Each load cable of a 4160 V substation ends on a bolted joint behind a door, and this piece makes that joint. It is held by one M12 bolt in the middle of a post insulator whose head is 84 mm across; take that bolt as the datum. From above comes the transformer's lead, with a lug 32 mm wide for one M12 bolt. From below comes the site's cable, with a two-hole lug, 14.3 mm holes at 44.45 mm. Joint bolts have nuts behind with 29 mm washers. The current is 278 A. Neighbouring pieces stand 160 mm apart and need 50 mm of air between them. The cable glands' tops lie 633 mm below the datum, and at least 450 mm above them must stay free for the termination. Yearly need: 160.

A straight flat bar can do all of this, so there is nothing to bend. It is copper, 50 × 8 and 222 long, laser cut and tinned for the bolted joints. At a 14.3 mm hole it keeps 35.7 × 8 = 286 mm², so 278 A is about 1 A/mm².

The nuts behind must clear the insulator's head. Its radius is 42 and a washer's is 14.5, so a joint hole has to be at least 57 mm from the middle. I put the lead's hole 70 above and the first cable hole 70 below, which leaves about 13 mm.

The lower end reaches 132 mm down and leaves 500 above the glands. At 50 wide, neighbours keep 110 mm of air. The corners are rounded to 6 mm.

CAD program (build123d, mm):

```python
"""Outgoing pad. NEMA two-hole pad of the 4160 V cable."""

from build123d import *

NEMA_HOLE, NEMA_PITCH = 14.3, 44.45  # NEMA two-hole pad
BAR_W = 50
PAD_T = 8
PAD_DROP = 70
CLEAR = {5: 5.5, 6: 6.6, 8: 9, 10: 11, 12: 13.5, 16: 17.5, 20: 22}  # clearance holes


def block(xs, ys, zs, mode=Mode.ADD):
    """A box between limits."""
    with Locations((min(xs), min(ys), min(zs))):
        Box(*(abs(b - a) for a, b in (xs, ys, zs)), align=Align.MIN, mode=mode)


def pierce(d, *points):
    """Holes right through, along z."""
    with Locations(*points):
        Hole(d / 2)


with BuildPart() as part:
    block((-BAR_W / 2, BAR_W / 2), (-PAD_DROP - NEMA_PITCH - 18, PAD_DROP + 20), (0, PAD_T))
    fillet(part.edges().filter_by(Axis.Z), 6)
    pierce(CLEAR[12], (0, 0), (0, PAD_DROP))
    pierce(NEMA_HOLE, (0, -PAD_DROP), (0, -PAD_DROP - NEMA_PITCH))

result = part.part
```
